- Two of these stiffen the sheet-steel deck of a wheeled welding cart from below; 600 a year.
- Loaded cart: 270 kg, shared by both, spread along the deck.
- Castor centres are 1,021 mm apart along the cart. Their 10 mm steel pads are welded between the deck's edge and the part's outer side, 155 mm from the cart's middle.
- Deck: 3 mm steel with a skirt all round. Below the sheet there is 33 mm of depth inside the skirt, and 1,188 mm of flat length between the end bends.
- The outermost pad edges are 1,115 mm apart.
- It is welded and coated together with the frame.

The part works as a beam between the castors. Half of 270 kg, spread over 1,021 mm, bends it with 1,324 N × 1.021 m / 8 = 169 Nm.

Stock box tube in S235 needs only two saw cuts and welds straight to deck and pads. A section 50 mm wide and 30 mm high with a 2.5 mm wall has a modulus of 3,370 mm³ with its rounded corners, so the stress is 50 MPa, without counting the help of deck and skirt. Even with the load all at midspan it would be 100 MPa.

The 30 mm height stays hidden within the 33 mm skirt. Laid flat, the tube also offers a wide face to the sheet. At 1,160 mm it runs past the castor centres at both ends and stays clear of the deck's end bends.

CAD program (CadQuery, mm):

```python
"""Deck rail."""

import cadquery as cq

TUBE_WALL = 2.5
DECK_RAIL = (50, 30, 1160)

width, height, length = DECK_RAIL

rail = (
    cq.Workplane("XZ")
    .rect(width, height)
    .extrude(length / 2, both=True)
    .edges("|Y")
    .fillet(2 * TUBE_WALL)
)
bore = (
    cq.Workplane("XZ")
    .rect(width - 2 * TUBE_WALL, height - 2 * TUBE_WALL)
    .extrude(length / 2, both=True)
    .edges("|Y")
    .fillet(TUBE_WALL)
)

result = rail.cut(bore)
```
